Each foot of a walking load frame stands in a stirrup of belting. This strap runs behind the shoe and keeps it from sliding out rearward.

Datum: the ground, straight below the ankle axis.

- The stirrup's two upright sides have outer faces 132 mm apart. Each side reaches at least 35 mm behind the datum, up to a height of 74 mm above the ground; the strap is sewn to their outside.
- Clamp screws on the outer side occupy the zone up to 14 mm behind the datum, and must stay reachable.
- Shoe heels reach up to 70 mm behind the datum. The strap should meet them between 40 and 80 mm above the ground.
- Pull: 100 N.
- Mud, water and rubbing.
- Left and right feet; 400 a year in all.

Only a soft, flat piece can follow different heels, so this is 1 mm fabric, cut on the laser and sewn on. It runs back to 74 mm behind the ankle axis and turns across with 38 mm bends, which makes a flat of about 213 mm.

Behind the heel it is 28 mm high, from 45 to 73 mm above the ground. Each side carries half of the 100 N, so it sees 50 / (28 × 1) = 1.8 MPa.

The ends start 18 mm behind the datum, clear of the clamp screws, and lap the stirrup by at least 17 mm. Over the last 13 mm each end deepens downward to about 41.5 mm, where its pointed corner is rounded off. This lengthens the seam.

Both ends are alike, so one pattern serves either foot.

CAD program (FreeCAD, mm):

```python
"""Heel strap.

The solid's origin is on one end of the strap, at the face that is sewn to the stirrup: 18 behind the brief's datum and 62 above the ground.
From there X runs rearward, Y up and Z away from the shoe.
"""

import math
import FreeCAD as App
import Part
from FreeCAD import Vector

ANKLE_Y = 165
STIRRUP_Y = -6
STIRRUP_T = 14
BAND_T = 2
BAND_INNER_Y = 36
HEEL_X = -74
HEEL_T = 1
STIRRUP_FACE = STIRRUP_T / 2
BAND_OUTER_Y = ANKLE_Y + STIRRUP_Y + STIRRUP_FACE + BAND_T

RADIUS = 38
TOP, BOTTOM, TIP = 11, -17, -44
reach = -18 - HEEL_X
span = BAND_OUTER_Y - BAND_INNER_Y
straight = reach - RADIUS


def bend(z, start_angle):
    """A quarter turn of the strap round an axis along Y at this height."""
    sections = []
    count = 8
    for k in range(count + 1):
        angle = math.radians(start_angle + 90 * k / count)
        rim = [
            Vector(straight + r * math.sin(angle), y, z + r * math.cos(angle))
            for r, y in (
                (RADIUS, BOTTOM),
                (RADIUS, TOP),
                (RADIUS + HEEL_T, TOP),
                (RADIUS + HEEL_T, BOTTOM),
            )
        ]
        sections.append(Part.makePolygon(rim + rim[:1]))
    return Part.makeLoft(sections, True, False, False, 8)


# End that is sewn to the stirrup, with its rounded corners
outline = [
    Vector(0, TOP, 0),
    Vector(0, TIP, 0),
    Vector(13, BOTTOM, 0),
    Vector(straight, BOTTOM, 0),
    Vector(straight, TOP, 0),
]
outer_end = Part.Face(Part.makePolygon(outline + outline[:1])).extrude(Vector(0, 0, HEEL_T))
corners = [
    e for e in outer_end.Edges
    if e.BoundBox.ZLength > HEEL_T / 2 and e.CenterOfMass.x < 15
]
outer_end = outer_end.makeFillet(4, corners)

# The other end is alike
inner_end = outer_end.mirror(Vector(0, 0, -span / 2), Vector(0, 0, 1))

# Straight run behind the heel
back = Part.makeBox(
    HEEL_T, TOP - BOTTOM, span - 2 * RADIUS,
    Vector(reach, BOTTOM, RADIUS - span),
)

result = outer_end.multiFuse(
    [bend(-RADIUS, 0), back, bend(RADIUS - span, 90), inner_end], 1e-4
)
Part.show(result)
```
